Two cables leave a motor side by side under a hood. This piece supports them from below, so that a tug on a cable doesn't reach the solder joints inside.

Datum: centreline of the motor's flat side, the end of its iron stack (plus is to the rear), and the seat surface.

- Cables: 7 mm jackets, centred 4.3 mm either side and 5.2 mm up. They are laid in from above.
- Below: a notch in the rear cap, open at the stack, 16 mm wide narrowing to 15.6 at 5 mm. The piece must bridge it and not slide sideways.
- Above: the hood, with ribs about 1.5 mm thick at 1 and 4 mm that come down to the cables' middle and close to 5.8 mm.
- The hood's front wall, from -3 to -1 mm, has a window 18 mm wide and 5.2 high, to be closed against dust. Behind it there is room 19.3 mm wide, to 5.1 mm.
- Two-part mould. 20,000 a year.

The hood supplies the upper half of a clamp, so this is the lower half. Two ribs stand under the hood's, at 1 and 4 mm, and end at the cables' middle. Their half-round grooves are 5.8 mm across, so each jacket is squeezed by 0.6 mm a side. Because the clamp parts at the cables' middle, both grooves are open upward: the cables are pressed in from above, and the mould needs no slides.

A base 19 mm wide and 1.5 thick bridges the notch. Under it two keels, 15 mm wide and 3 deep, reach into the notch and stop it sliding sideways.

At the front a nose 17.8 mm wide fills the hood's window up to the cables' middle, with 0.1 mm a side. Its grooves are the full 7 mm, so it closes round the jackets without gripping them.

Glass-filled PA6 keeps the 1.5 mm ribs stiff under the clamp.

The part in build123d (millimetres):

```python
"""Cable saddle. The lower half of the clamp. X runs across from the flat side's centreline, Y to the rear from the end of the iron stack, Z up from the seat.

It bridges the rear cap's notch. When a cable is pulled forward, the base's front corners meet the hood's wall after 0.1. The front keel stands 0.25 behind the stack's end face, which backs it if they give."""

from build123d import *

EDGE = 0.3
LEAD_NOTCH_W = 16
HOOD_FRONT = -3
HOOD_WALL = 2
HOOD_DRAFT = 1
CABLE_D, CABLE_X, CABLE_Z = 7, 4.3, 5.2
WINDOW_W = 18
GRIP_D, GRIP_AT, GRIP_T = 5.8, (1, 4), 1.5
SADDLE_W, SADDLE_END, SADDLE_T, SADDLE_PLAY, KEEL_H = 19, 5, 1.5, 0.1, 3


def drafted(sketch, start, end, angle):
    """A prism on the sketch that stands at z = start and narrows by the draft angle toward z = end."""
    with BuildPart() as prism:
        extrude(sketch, abs(end - start), dir=(0, 0, 1))
        draft(prism.faces().sort_by(Axis.Z)[1:-1], Plane.XY, angle)
    return Pos(0, 0, start) * (prism.part if end > start else prism.part.mirror(Plane.XY))


def rounded_box(width, height, radius):
    with BuildSketch() as outline:
        RectangleRounded(width, height, radius)
    return outline.sketch


def cable_ways(diameter, start, end):
    """Both cables' ways through the clamp, from y = start to y = end."""
    with BuildPart() as ways:
        with BuildSketch(Plane.XZ.offset(-end)):
            with Locations((-CABLE_X, CABLE_Z), (CABLE_X, CABLE_Z)):
                Circle(diameter / 2)
        extrude(amount=end - start)
    return ways.part


def grip_ribs(width, root, thickness):
    """The two ribs of one half of the clamp, which reach from z = root to the cables' middle."""
    with BuildPart() as ribs:
        with Locations([(0, y) for y in GRIP_AT]):
            add(drafted(rounded_box(width, thickness, EDGE), root, CABLE_Z, HOOD_DRAFT))
        add(cable_ways(GRIP_D, HOOD_FRONT, SADDLE_END), mode=Mode.SUBTRACT)
    return ribs.part


inside = HOOD_FRONT + HOOD_WALL + SADDLE_PLAY
with BuildPart() as saddle:
    with BuildSketch():
        with Locations((0, inside)):
            RectangleRounded(SADDLE_W, SADDLE_END - inside, 0.5, align=(Align.CENTER, Align.MIN))
    extrude(amount=SADDLE_T)
    # Nose that closes the hood's window
    with Locations((0, HOOD_FRONT + (HOOD_WALL + EDGE) / 2)):
        add(drafted(rounded_box(WINDOW_W - 2 * SADDLE_PLAY, HOOD_WALL + EDGE, EDGE), 0, CABLE_Z, HOOD_DRAFT))
    add(cable_ways(CABLE_D, HOOD_FRONT - 1, 0), mode=Mode.SUBTRACT)
    add(grip_ribs(SADDLE_W - 2 * SADDLE_PLAY, 0, GRIP_T))
    with Locations([(0, y) for y in GRIP_AT]):
        add(drafted(rounded_box(LEAD_NOTCH_W - 1, GRIP_T, EDGE), 0, -KEEL_H, HOOD_DRAFT))

result = saddle.part
```
